On a robot's turning arm base, this open-topped box shelters a 110 × 74 mm motor driver board with M3 holes 101 × 65 mm apart, and the cables that rise from a slip ring flush with the base on the turning axis. Three actuator leads enter from the front and one arm lead leaves at each side, all through M16 × 1.5 glands with 8 mm of thread. There is room for 127 mm to each side of the axis and 118 mm behind it; at 34 mm ahead of it an actuator 58 mm wide passes over the middle, as low as 74 mm above the base. It works in rain and mud, and 30 are made a year.

Slip ring and board sit one behind the other, and that gives the plan. A 40 mm hole on the axis passes the cables, the board starts 27 mm behind the axis, and the box runs from 34 mm ahead to 112 mm behind, 200 mm wide. At 68 mm high it leaves room for a foam gasket and a 3 mm lid under the actuator, and the lid's screws stand to each side of it.

The walls are 9 mm thick. That holds the full 8 mm of gland thread without nuts inside, and it takes the M4 lid screws in blind holes in the rim, so none of them opens into the box. The floor needs only 4 mm, enough for the board's M3 standoffs and four M5 screws into the base.

I mill it from a block of 6061, turned over once for top and underside. The gland threads in the front and both sides take three more set-ups on a three-axis mill; a five-axis machine cuts them along with the top. A folded box would need welded corners and added bosses for every thread, which thirty a year don't justify. Inner corners of 11 mm allow a stout cutter.

The model, in FreeCAD:

```python
"""Turret box."""

import math
import FreeCAD as App
import Part
from FreeCAD import Vector

PITCH = {3: 0.5, 4: 0.7, 5: 0.8, 6: 1, 8: 1.25, 10: 1.5, 12: 1.5, 16: 1.5}  # M12 and M16: gland threads, EN 60423
CLEAR = {3: 3.4, 4: 4.5, 5: 5.5, 6: 6.6, 8: 9, 10: 11}


def grid(us, vs):
    return [(u, v) for u in us for v in vs]


def both(*sizes):
    return [side * size for size in sizes for side in (1, -1)]


BOARD_HOLES = grid(both(50.5), both(32.5))
JUNCTION, JUNCTION_H, JUNCTION_WALL, JUNCTION_FLOOR = (100, -34, 112), 68, 8, 4  # half width, front, back
JUNCTION_FEET, JUNCTION_LID_SCREWS = grid(both(68), [-6, 88]), grid(both(95.5), [-20, 39, 98]) + grid(both(33), [-29.5, 107.5])
JUNCTION_BOARD, JUNCTION_FRONT, JUNCTION_SIDE = (0, 64), grid([66, -72, -44], [22]), (36, 30)
X, Y, Z = Vector(1, 0, 0), Vector(0, 1, 0), Vector(0, 0, 1)
WAY = {"x": X, "y": Y, "z": Z}


def across(axis, at, u, v):
    """The point (u, v) on the plane across an axis: x has (y, z), y has (x, z), z has (x, y)."""
    return {"x": Vector(at, u, v), "y": Vector(u, at, v), "z": Vector(u, v, at)}[axis]


def holes(shape, axis, centres, d, start, end):
    tools = [Part.makeCylinder(d / 2, abs(end - start), across(axis, min(start, end), u, v), WAY[axis])
             for u, v in centres]
    return shape.cut(tools)


def tapped(shape, axis, centres, m, mouth, end):
    """Blind tapped holes: the thread to 'end', the tap drill three pitches further."""
    shape = holes(shape, axis, centres, m, mouth, end)
    return holes(shape, axis, centres, round(m - PITCH[m] + 0.01, 1), end, end + math.copysign(3 * PITCH[m], end - mouth))


def moved(points, by):
    return [(u + by[0], v + by[1]) for u, v in points]


CENTRE = [(0, 0)]


def junction_block(inset, r, bottom, top):
    """A block on the box's plan, drawn in by 'inset', with its upright edges rounded."""
    half, front, back = JUNCTION
    block = Part.makeBox(2 * (half - inset), back - front - 2 * inset, top - bottom,
                         Vector(inset - half, front + inset, bottom))
    upright = [e for e in block.Edges if abs(e.Vertexes[0].Z - e.Vertexes[-1].Z) > 1e-6]
    return block.makeFillet(r, upright)


half, front, _ = JUNCTION
box = junction_block(0, 10, 0, JUNCTION_H)
box = box.cut(junction_block(JUNCTION_WALL + 1, 11, JUNCTION_FLOOR, JUNCTION_H))
box = holes(box, "z", CENTRE, 40, 0, JUNCTION_FLOOR)
box = holes(box, "z", JUNCTION_FEET, CLEAR[5], 0, JUNCTION_FLOOR)
box = holes(box, "z", moved(BOARD_HOLES, JUNCTION_BOARD), 3, 0, JUNCTION_FLOOR)
box = tapped(box, "z", JUNCTION_LID_SCREWS, 4, JUNCTION_H, JUNCTION_H - 10)
box = holes(box, "y", JUNCTION_FRONT, 16, front, front + JUNCTION_WALL + 1)
box = holes(box, "x", [JUNCTION_SIDE], 16, -half, half)

result = box
Part.show(result)
```
